Background: a servo motor's stator core has its teeth in a separate piece. This sheet is one layer of the yoke that closes the magnetic path round them.

Requirements, from the shaft axis:
- It goes over twelve teeth, the first at 15° from the top and the rest at 30° steps. They are 3.8 mm wide and end at 24.9 mm, with corners rounded to 0.25 mm.
- It must pass over the coils' bobbins, whose corners lie at 24.2 mm along the stack, and over the paper in the slots between them, which reaches 24.43 mm.
- The finished stack, 39 mm long, sits in an aluminium housing bored to 53.0 mm, corrected to suit the measured stacks. It must stay tight at 130 °C and give off its heat there.
- Each tooth brings about 0.21 mWb, which splits both ways.
- 78 to a motor, 31,200 a year.

The housing grows faster than steel: about 53 × 9.5e-6 × 110 = 0.055 mm between room temperature and 130 °C. The ring is therefore 53.07 mm outside, which leaves about 0.015 mm of grip when hot.

The inside is 49 mm, so its edge at 24.5 clears the bobbins' corners by 0.3 mm and the slots' paper by 0.07 mm as the stack slides over them. That leaves 2.03 mm of yoke. Half a tooth's flux over 2.03 × 39 × 0.97 mm² gives about 1.4 T.

Twelve shallow notches, 3.9 mm wide with floors at 24.95, take the tooth ends with 0.05 mm for glue. They key the teeth against the motor's torque. The yoke is thinner behind a notch, but the tooth end fills that place with steel.

Sheets are stamped from 0.5 mm electrical steel with bonding varnish. The notch corners have a 0.25 mm radius for the punch.

CAD program (build123d, mm):

```python
"""Ring lamination."""

from build123d import *

STATOR_BORE = 53
SLOTS = 12
SHEET = 0.5
GLUE_LINE = 0.05  # teeth and yoke cure in a fixture that centres them
TOOTH_W = 3.8
TOOTH_TIP = 24.9
YOKE_ID = 49
SHRINK_FIT = 0.07  # the housing is bored to suit the measured stacks, takes them at 150 C and still grips at 130 C
YOKE_OD = STATOR_BORE + SHRINK_FIT
PUNCH_R = 0.25
TOOTH_ANGLES = [(k + 0.5) * 360 / SLOTS for k in range(SLOTS)]  # from the top (+Y), toward -X
NOTCH_W, NOTCH_FLOOR = TOOTH_W + 2 * GLUE_LINE, TOOTH_TIP + GLUE_LINE

with BuildPart() as ring:
    with BuildSketch():
        Circle(YOKE_OD / 2)
        Circle(YOKE_ID / 2, mode=Mode.SUBTRACT)
        with Locations(*[Rot(0, 0, angle) for angle in TOOTH_ANGLES]):  # notches key the teeth
            RectangleRounded(NOTCH_W, NOTCH_FLOOR, PUNCH_R, align=(Align.CENTER, Align.MIN), mode=Mode.SUBTRACT)
    extrude(amount=SHEET)

result = ring.part
```
